Nine signals at 24 V and 2 A cross from a robot to its tool through flat contacts, and this insulating part holds them. Take x from its inner end, y from its middle and z from its underside. The contact faces lie at z = 4.5 mm: five at x = 8.5 and four at x = 3.5, at 3.5 mm pitch. Each contact has a head 2.3 mm across and 0.8 mm high, then a knurl 1.8 mm across and 2.4 mm long. The bracket below is 30.5 mm wide and 20.6 mm long, with 2.4 mm pegs, 1.8 mm high, at x = 8, y = ±12.8. Four 2 mm thread-forming screws come up to z = 4.2 at x = 3.5 and 12.5, y = ±12.5. From x = 16.5 outward, the back of a plug 19.3 mm wide reaches up to z = 2.05. The yearly number is 1,500.

Nine accurate holes in an insulator that must stand soldering heat point to moulded PBT-GF30, and the volume carries a simple two-plate mould with 0.5° of draft.

The block covers the bracket, 20.6 by 30.5 mm, and is 4.5 mm high. Where the contacts stand it is 3.2 mm thick, exactly head plus knurl. Each hole is 1.7 mm, so the knurl bites by 0.1 mm, with a 2.35 mm counterbore that lets the head lie flush. A press of only 0.02 mm would be too light: a moulded hole of this size varies by about 0.03 mm either way, so some contacts would sit loose. At 1.7 mm the bite stays at 0.07 mm or more, and the contact's 1.6 mm stem still passes.

From x = 11 outward the underside is hollowed to a 2 mm skin. This clears the plug's back by 0.45 mm. Small pockets in the outer wings keep them from being thick lumps that sink.

The peg holes are 2.6 mm, 0.2 mm loose. The screws form their threads in 1.7 mm pilots, over 4.1 mm of length. The gate stands in a 0.4 mm dimple on top. A stub 0.4 mm high would stand level with the contact faces, which leaves no margin. It is trimmed to 0.2 mm or less, so that it ends at least 0.2 mm below them and keeps off the tool.

The part in build123d (millimetres):

```python
"""Pad block."""

from build123d import *

EDGE = 0.3
MODULE_L, MODULE_W, MODULE_CORNER, DRAFT = 20.6, 30.5, 2.3, 0.5
BLOCK_H = 4.5
GATE_X, GATE_DIMPLE_D, GATE_DIMPLE_DEPTH, GATE_D = 14.3, 2.8, 0.4, 1.1
GATE_STUB_H = 0.2  # the most that trimming may leave
SCREW_XS = (3.5, 12.5)
SCREW_Y = 12.5
SCREW_MOUTH_D = 2.3
SCREW_MOUTH_DEPTH = 0.4
SCREW_PILOT_D = 1.7
WALL, SKIN, POCKET_R, PAD_FIELD_X, PAD_FIELD_T = 1.6, 2, 0.3, 11, 3.2
OPENING_W = 19.8
PEG_X = 8
PEG_Y = 12.8
PEG_D = 2.4
PEG_PLAY = 0.2
CORE_D = 2.4
PAD_D, PAD_PITCH, PAD_ROWS = 2.3, 3.5, ((8.5, 5), (3.5, 4))
PAD_HEAD_H = 0.8
PAD_GRIP_D = 1.8
PAD_PRESS = 0.1  # well over the scatter of a moulded hole, 0.03 either way
PAD_PLAY = 0.05
PADS = [(x, (k - (count - 1) / 2) * PAD_PITCH) for x, count in PAD_ROWS for k in range(count)]
DOWN = (Align.CENTER, Align.CENTER, Align.MAX)


def module_outline():
    with BuildSketch() as outline:
        Rectangle(MODULE_L, MODULE_W, align=(Align.MIN, Align.CENTER))
        fillet(outline.vertices().group_by(Axis.X)[0], MODULE_CORNER)
    return outline.sketch


def pocket(x0, x1, width, depth, y=0, z=0):
    """The room of a moulded pocket from x0 to x1, with draft and a rounded floor; it rises from z if depth is positive."""
    with BuildPart() as room:
        with BuildSketch(Plane.XY.offset(z)):
            with Locations(((x0 + x1) / 2, y)):
                RectangleRounded(x1 - x0, width, 2 * POCKET_R)
        extrude(amount=depth, taper=DRAFT)
        fillet(room.edges().group_by(Axis.Z)[-1 if depth > 0 else 0], POCKET_R)
    return room.part


SCREWS = [(x, side * SCREW_Y) for x in SCREW_XS for side in (-1, 1)]
PEGS = [(PEG_X, side * PEG_Y) for side in (-1, 1)]


def pad_block_outside():
    """The pad block as the mould's cavity forms it."""
    with BuildPart() as block:
        extrude(module_outline(), BLOCK_H, taper=DRAFT)
        with Locations(*[(x, y, BLOCK_H) for x, y in PADS]):
            Hole((PAD_D + PAD_PLAY) / 2, PAD_HEAD_H)
        with Locations(*[(x, y, BLOCK_H) for x, y in SCREWS]):
            Hole(SCREW_MOUTH_D / 2, SCREW_MOUTH_DEPTH)
        with Locations((GATE_X, 0, BLOCK_H)):  # the gate stands in a dimple
            Cone(GATE_DIMPLE_D / 2 - GATE_DIMPLE_DEPTH, GATE_DIMPLE_D / 2, GATE_DIMPLE_DEPTH, align=DOWN, mode=Mode.SUBTRACT)
            with Locations((0, 0, GATE_STUB_H - GATE_DIMPLE_DEPTH)):
                Cone(GATE_D / 2 + EDGE, GATE_D / 2, GATE_STUB_H, align=DOWN)
    return block.part


with BuildPart() as block:
    add(pad_block_outside())
    add(pocket(WALL, MODULE_L + 1, OPENING_W, BLOCK_H - PAD_FIELD_T), mode=Mode.SUBTRACT)
    add(pocket(PAD_FIELD_X, MODULE_L + 2, OPENING_W + 0.4, BLOCK_H - SKIN), mode=Mode.SUBTRACT)
    for _, y in PEGS:
        add(pocket(SCREW_XS[1] + 2.5, MODULE_L - WALL, CORE_D, BLOCK_H - SKIN, y), mode=Mode.SUBTRACT)
    with Locations(*PEGS):
        Hole((PEG_D + PEG_PLAY) / 2, BLOCK_H - SKIN)
    with Locations(*PADS):
        Hole((PAD_GRIP_D - PAD_PRESS) / 2)
    with Locations(*SCREWS):
        Hole(SCREW_PILOT_D / 2)

result = block.part
```
